Design the small pulley of a belt drive in a door operator that runs a few times an hour.

- Motor: 373 W at 1,000 rpm. Shaft 12.65 mm with a flat 1 mm deep, reaching 58 mm from the motor's face; the flat covers the outer 46 mm.
- Belt: cogged 4L section, 12.7 mm wide and 8 mm high. Its middle runs 46.5 mm from the motor's face.
- Driven pulley: 165.1 mm outside, and it must turn at about 255 rpm. The belt's pitch line lies 1.9 mm inside the pulleys' rims.
- Mounting studs and their nuts stand up to 12 mm from the motor's face; keep clear of them.
- The pulley must come off with hand tools.
- Dry indoor air; 3,000 a year.

The speed fixes the diameter. At 45 mm outside, the ratio is (165.1 − 3.8) / (45 − 3.8) = 3.9, which gives 255 rpm. That is a tight bend for a 4L belt; the cogs help, and the short duty makes it acceptable.

A V-belt's flanks close up in a tight bend, so the groove has 30° instead of the large pulley's usual 38°. It is 10.5 mm deep, which keeps the belt 2.5 mm off the floor, and 5.6 mm of metal remains over the bore.

A hub 28 mm across and 14 mm long points toward the motor and ends 23.5 mm from its face. One M5 set screw in it bears on the shaft's flat.

The pulley is turned from free-cutting steel, 11SMnPb30. Bore and groove are cut in one chucking, so they run true to each other, and the part comes off the bar finished but for the tapped hole. It is zinc plated.

The model, in FreeCAD:

```python
"""Motor pulley. z = 0 is the middle of the groove, and the motor's face lies at z = 46.5."""

import FreeCAD as App
import Part
from FreeCAD import Vector
from math import radians, tan

MOTOR_BORE = 12.7
SET_D = 5
MOTOR_PULLEY_D = 45
BELT_W = 12.7
GROOVE_H = 10.5
GROOVE_ANGLE = 38
MOTOR_GROOVE_ANGLE = 30
RIM_W = 18
MOTOR_PULLEY_HUB = (28, 14)


def vee(outside, z, angle=GROOVE_ANGLE, depth=GROOVE_H):
    """The corners (r, z) of a 4L belt groove."""
    floor = BELT_W / 2 - depth * tan(radians(angle / 2))
    return [(outside / 2, z - BELT_W / 2), (outside / 2 - depth, z - floor), (outside / 2 - depth, z + floor), (outside / 2, z + BELT_W / 2)]


hub, length = MOTOR_PULLEY_HUB
profile = [
    (MOTOR_BORE / 2, -RIM_W / 2),
    (MOTOR_PULLEY_D / 2, -RIM_W / 2),
    *vee(MOTOR_PULLEY_D, 0, MOTOR_GROOVE_ANGLE),
    (MOTOR_PULLEY_D / 2, RIM_W / 2),
    (hub / 2, RIM_W / 2),
    (hub / 2, RIM_W / 2 + length),
    (MOTOR_BORE / 2, RIM_W / 2 + length),
]
points = [Vector(r, 0, z) for r, z in profile]
face = Part.Face(Part.makePolygon(points + points[:1]))
pulley = face.revolve(Vector(0, 0, 0), Vector(0, 0, 1), 360)
set_screw = Part.makeCylinder(SET_D / 2, hub, Vector(0, 0, (RIM_W + length) / 2), Vector(1, 0, 0))

result = pulley.cut(set_screw)
Part.show(result)
```
